- Central suction duct under a laser cutting table. It draws fume from four hoppers to a customer's extractor of 2500 m³/h, with similar flow from each.
- Datum: y from the door face; heights from the duct's axis, which lies 338 above the floor.
- Rear: a 180 connector pushes into the duct through the rear cover, whose inner face is at y 4398.
- Hoppers are centred at y 805, 1565, 2325 and 3085. Each has two plates leaning 20°, with 185 holes through which the duct is slid from the rear. The first plate meets the duct's top at about y 504.
- A roof over the duct in each hopper keeps slag off. Its eaves are 33 above the axis and 103 out to each side.
- Further support: a saddle at y 4225.
- Cross tubes leave 123 below the axis and 162 above it.
- A separate cap closes the front end.
- Hot slag, abrasive dust. 300 a year.

A round tube suits both the connector and the way in: with one outside diameter throughout, it slides through all eight hopper plates. I use S235 tube with a bore of 180 and a 2 wall, sawn to 3906. 184 outside is no stock size (177.8 and 193.7 are), so it is rolled from 2 sheet and seam-welded to order, with the seam dressed flush outside for the plates' holes and inside at the rear for the connector. It starts at y 490, ahead of the first plate, so that plate can be welded all round it. It ends 2 short of the rear cover.

Each hopper has two pairs of holes 200 apart, one hole in each side, cut square to the wall with a hole saw, so four intakes. They face outward and 40° down under the eaves, where falling slag misses them. The largest, 60, ends 32 below the axis, so it also clears the ceiling strip described below, whose underside is at 24.

Suction is strongest near the extractor, so the intakes shrink toward it: 60, 45, 42 and 40. All air that joins must be brought up to the duct's speed; by that sum the suction inside grows from about 0.4 kPa at the first hopper to 1.2, 1.6 and 1.9 at the others. A sawn hole takes about 1.6 v² Pa. For a quarter of the flow, 0.174 m³/s, the first four pass 15 m/s and the last four 35 m/s, which takes 0.4 and 1.9 kPa. The even split is still to be measured.

At the connector the extractor must pull about 2.1 kPa at its 2500 m³/h, some 0.7 more than a plain bore would take. That is still to be checked against the customer's extractor.

The outlet runs at 0.694 / 0.0254 = 27 m/s, and such dust needs about 20. In a plain bore the air would make only about 7 after the first hopper and 14 after the second, and heavy dust would settle there. So a ceiling strip of 2 sheet narrows the duct from above. Its underside lies 24 below the axis as far as the second hopper, then 24 above it as far as the third, and then runs out at the crown. That leaves 0.0085 and 0.0170 m² under it: 0.174 / 0.0085, 0.347 / 0.0170 and, in the full bore after the third hopper, 0.521 / 0.0254 each come to just over 20 m/s. Each climb starts at its hopper's first intakes and is 450 long, so the air stays at about 20 m/s or more there too; it is fastest at the foot of the first climb, with 0.26 / 0.0085 = 31 m/s.

The strip is slid in from the front before the cap goes on. Its edges are welded through short slots in the wall, dressed flush outside, and sealed from above with stove cement, to keep dust out of the closed space over it.

Ahead of the first hopper's second pair of intakes, at y 905, the air makes 10 m/s at most, so heavy dust will still settle in that front end. Sparks that are drawn in can set it alight. It must be sucked out regularly, cold and with the extractor off, through the rear end once the connector is pulled; the duct's floor is straight, with 66 clear under the strip, so a lance reaches the cap.

CAD program (OpenSCAD, mm):

```openscad
// Fume duct. Here y runs rearward from its front end, which lies 490 behind the door face; z runs up from its axis.

$fn = 192;

function about(middle, size) = [middle - size / 2, middle + size / 2];

LENGTH = 4400;
SHEET = 2;  // the duct's wall, and the rear cover's thickness
CABINET_Y = 375;
DUCT_BORE = 180;
DUCT_D = DUCT_BORE + 2 * SHEET;
TUBE = 100;
BAY = 760;
FRAMES = [for (k = [0:5]) CABINET_Y + TUBE / 2 + BAY * k];
CUT_BAYS = [for (k = [0:3]) FRAMES[k] + BAY / 2];
DUCT_Y = [490, LENGTH - 2 * SHEET];
INTAKE_D = [60, 45, 42, 40];  // one size per bay
INTAKE_TILT = 40;  // below the horizontal, so that the intakes lie under the ceiling strip
INTAKES = [for (k = [0:3]) for (y = about(CUT_BAYS[k], 200)) [y - DUCT_Y[0], INTAKE_D[k]]];
CEILING_Z = 24;  // the strip's underside: so far below the axis up to the second bay, then so far above it up to the third
CEILING_RISE = 450;  // length of each climb, from the bay's first intakes
eps = 1;

// Narrows the duct from above, to keep the air at 20 m/s; the bore trims its edges
module ceiling() {
    second = INTAKES[2][0];
    third = INTAKES[4][0];
    under = [[-2 * eps, -CEILING_Z], [second, -CEILING_Z], [second + CEILING_RISE, CEILING_Z],
             [third, CEILING_Z], [third + CEILING_RISE, DUCT_D / 2]];
    over = [for (k = [len(under) - 1:-1:0]) under[k] + [0, SHEET]];
    rotate([90, 0, 90])
        linear_extrude(height = DUCT_D, center = true)
            polygon(concat(under, over));
}

module duct() {
    span = DUCT_Y[1] - DUCT_Y[0];
    difference() {
        rotate([-90, 0, 0])
            cylinder(d = DUCT_D, h = span);
        difference() {
            translate([0, -eps, 0])
                rotate([-90, 0, 0])
                    cylinder(d = DUCT_BORE, h = span + 2 * eps);
            ceiling();
        }
        for (intake = INTAKES)
            for (side = [-1, 1])
                translate([0, intake[0], 0])
                    rotate([0, side * (90 + INTAKE_TILT), 0])
                        translate([0, 0, DUCT_BORE / 2 - 10])  // through the wall only, clear of the strip
                            cylinder(d = intake[1], h = 20);
    }
}

duct();
```
